Between a metal switch lever and a live contact blade, this piece carries the spring and plunger that throw the blade over, and it keeps lever and spring insulated. Distances run from the lever's pivot along its axis. The lever's tail has a socket 4.8 mm across, from 1.5 to 4.6 mm. The spring is 2.8 mm outside and 5.1 mm long when fitted, and pushes with 4.7 to 8.2 N. Its far end meets a plunger 2.85 mm across, whose back moves between 7.5 and 6.4 mm. The plunger's nose, 14.5 mm out, takes 2.3 N sideways. The blade's face passes 12.3 mm from the pivot, and the lever swings in a slot 7.4 mm wide. Before assembly the spring must not fall out. It is greased, and 400,000 are needed a year.

Sliding and insulating point to nylon, here a flame-retardant grade, moulded as a closed sleeve. A plug 4.88 mm across presses 0.08 mm oversize into the lever's socket, up to a shoulder, and the spring then pushes it home for good.

One 3 mm bore holds both spring and plunger, so a single core pin forms it without a seam. Its blind end is 2.4 mm from the pivot, with 0.8 mm of plastic towards the lever. The last 0.6 mm tapers to 2.72 mm and grips the spring's end coil.

The sleeve runs to 12 mm, just short of the blade, which guides the plunger over at least 4.5 mm against the side force. Outside, it tapers from 5.6 to 4.6 mm, for release from the mould, and still has 0.8 mm of wall at the mouth.

The part in CadQuery (millimetres):

```python
"""Swing block. Plugged into the lever's tail, where the spring keeps it seated; the plunger runs in its one bore."""

import cadquery as cq

GRIP = 0.08  # interference where metal and plastic are pressed together
TAIL_L = 4.6
SOCKET_D = 4.8
LEAD_IN = 0.2
BLOCK_D, BLOCK_TIP, BLOCK_FROM, BLOCK_TO, BLOCK_BORE = 5.6, 4.6, 1.6, 12, 3
SPRING_D = 2.8
SPRING_SEAT = 2.4
WEDGE_L = 0.6

block = (
    cq.Workplane("XZ")
    .polyline([
        (0, -BLOCK_FROM),
        ((SOCKET_D + GRIP) / 2 - LEAD_IN, -BLOCK_FROM),
        ((SOCKET_D + GRIP) / 2, -BLOCK_FROM - LEAD_IN),
        ((SOCKET_D + GRIP) / 2, -TAIL_L),
        (BLOCK_D / 2, -TAIL_L),
        (BLOCK_TIP / 2, -BLOCK_TO),
        (BLOCK_BORE / 2, -BLOCK_TO),
        (BLOCK_BORE / 2, -SPRING_SEAT - WEDGE_L),
        ((SPRING_D - GRIP) / 2, -SPRING_SEAT),
        (0, -SPRING_SEAT),
    ])
    .close()
    .revolve(360, (0, 0), (0, 1))
)

result = block
```
